The deck closes the top of a tracked mower's chassis tub and carries engine, generator, fuel tank and hood. x is from the centre line, y runs rearward; the tub's front face is at y −24.

- Tub walls: outer faces at x ±360. Battery box wall behind: y 878; above the deck, M6 bolt heads stand 4 mm out of it.
- M8 threads in the tub: x ±312 at y 232, 518, 780, 850 for the deck; x ±340 at y 232, 518, 780 for the hood, through the deck.
- Engine, 52 kg: M10 at x 45 and 150, y 277 and 473, above two 40 mm cross tubes welded underneath.
- Generator: M8 at x −75 and 35, y 602 and 778.
- Engine and generator are bolted from above into hexagon weld nuts DIN 929 under the deck. Their collars are 10.5 mm on M8 and 12.5 mm on M10.
- Tank with 14 L of fuel: M6 at x −10 and 290, y −11 and 172, bolted from above.
- Belt tensioner plate, 90 × 6, welded on at x −132, y 61.
- Cable grommets: 60 mm hole at (265, 730), 20 mm at (−276, 846).
- Outdoors, oil and fuel spills. 200 a year.

The two cross tubes carry the engine, so the deck can be one flat sheet with no bent edges. I take 3 mm S235: it welds to the tubes and the tensioner plate, and holds both weld nuts and self-clinching nuts. With 28 holes of six sizes and 200 a year, laser cutting needs no tool.

The sheet is 720 mm wide, flush with the tub's walls, and starts at the front face. It stops at y 876, 2 mm short of the battery box, so that it can be lifted out with the engine on it; a foam strip can bridge that gap. A straight lift would catch the bolt heads on the box's wall by 2 mm, so the box's lid and these bolts come out first. The deck can't be drawn forward past them: after 3 mm its front cross tube meets the tabs that hold the tub's M8 threads.

Bolts that pass through into the tub's threads get clearance: 9 mm for M8. At the eight weld nuts, clearance holes of 9 mm for M8 and 11 mm for M10 would be 1.5 mm too small, since their collars have to enter the sheet. So the generator's four holes are 10.6 mm and the engine's four 12.6 mm. That is 0.1 mm over the collars, because a laser-cut hole can come out 0.1 mm small. The four tank holes are 8.7 mm, for M6 clinch nuts, because nobody can hold a nut under a closed tub. The outer corners are rounded by 3 mm. Edges are brushed, since hands meet them during service.

CAD program (build123d, mm):

```python
"""Deck."""

from math import acos, sin, tan
from build123d import *

CLEAR = {3: 3.4, 4: 4.5, 5: 5.5, 6: 6.6, 8: 9, 10: 11, 12: 13.5, 16: 17.5}  # ISO 273 clearance holes
TUB_HALF = 360
TUB_FRONT = -24
DECK_T = 3
BOX_FRONT = 878
DECK_GAP = 2
HOOD_BOLT_X = 340
DECK_BOLT_X = 312
DECK_TABS_Y = (232, 518, 780, 850)  # the hood stands on the first three
DECK_GROMMETS = [(265, 730, 60), (-276, 846, 20)]  # x, y, hole
CRANK, ENGINE_X, ENGINE_FEET_X, ENGINE_FEET_Y = (375, 503), -5, (50, 155), 98
GENERATOR = (690, 450)
GENERATOR_FEET_X = (-75, 35)
GENERATOR_FEET_Y = 88
TANK_BOLTS_X = (-10, 290)
TANK_BOLTS_Y = (-11, 172)
HOOD_BOLTS_Y = DECK_TABS_Y[:3]
SIDES = (-1, 1)


def outline_face(points):
    """A face through corners (u, v) or (u, v, radius)."""
    ends, edges = [], []
    for before, here, after in zip([points[-1], *points], points, [*points[1:], points[0]]):
        p = Vector(*here[:2])
        if len(here) == 2:
            ends.append((p, p))
            continue
        a, b = (Vector(*before[:2]) - p).normalized(), (Vector(*after[:2]) - p).normalized()
        half, r = acos(a.dot(b)) / 2, here[2]
        ends.append((p + a * (r / tan(half)), p + b * (r / tan(half))))
        edges.append(Edge.make_three_point_arc(ends[-1][0], p + (a + b).normalized() * (r / sin(half) - r), ends[-1][1]))
    edges += [Edge.make_line(a[1], b[0]) for a, b in zip(ends, [*ends[1:], ends[0]]) if (a[1] - b[0]).length > 1e-6]
    return Face(Wire(edges))


def holes(points, d):
    """Round holes in the open sketch."""
    with Locations(*points):
        Circle(d / 2, mode=Mode.SUBTRACT)


def box_corners(u0, u1, v0, v1, radius=None):
    return [(u, v, radius) if radius else (u, v) for u, v in ((u0, v0), (u1, v0), (u1, v1), (u0, v1))]


ENGINE_HOLES = [(ENGINE_X + x, CRANK[0] + s * ENGINE_FEET_Y) for x in ENGINE_FEET_X for s in SIDES]
GENERATOR_HOLES = [(x, GENERATOR[0] + s * GENERATOR_FEET_Y) for x in GENERATOR_FEET_X for s in SIDES]
TANK_HOLES = [(x, y) for x in TANK_BOLTS_X for y in TANK_BOLTS_Y]
CLINCH_HOLE = 8.7  # for an M6 self-clinching nut
WELD_NUT_HOLE = {8: 10.6, 10: 12.6}  # for the collars of DIN 929 weld nuts, 10.5 and 12.5

with BuildPart() as part:
    with BuildSketch():
        add(outline_face(box_corners(-TUB_HALF, TUB_HALF, TUB_FRONT, BOX_FRONT - DECK_GAP, 3)))
        holes([(s * x, y) for s in SIDES for x, ys in ((HOOD_BOLT_X, HOOD_BOLTS_Y), (DECK_BOLT_X, DECK_TABS_Y)) for y in ys], CLEAR[8])
        holes(GENERATOR_HOLES, WELD_NUT_HOLE[8])
        holes(ENGINE_HOLES, WELD_NUT_HOLE[10])
        holes(TANK_HOLES, CLINCH_HOLE)
        for x, y, d in DECK_GROMMETS:
            holes([(x, y)], d)
    extrude(amount=DECK_T)

result = part.part
```
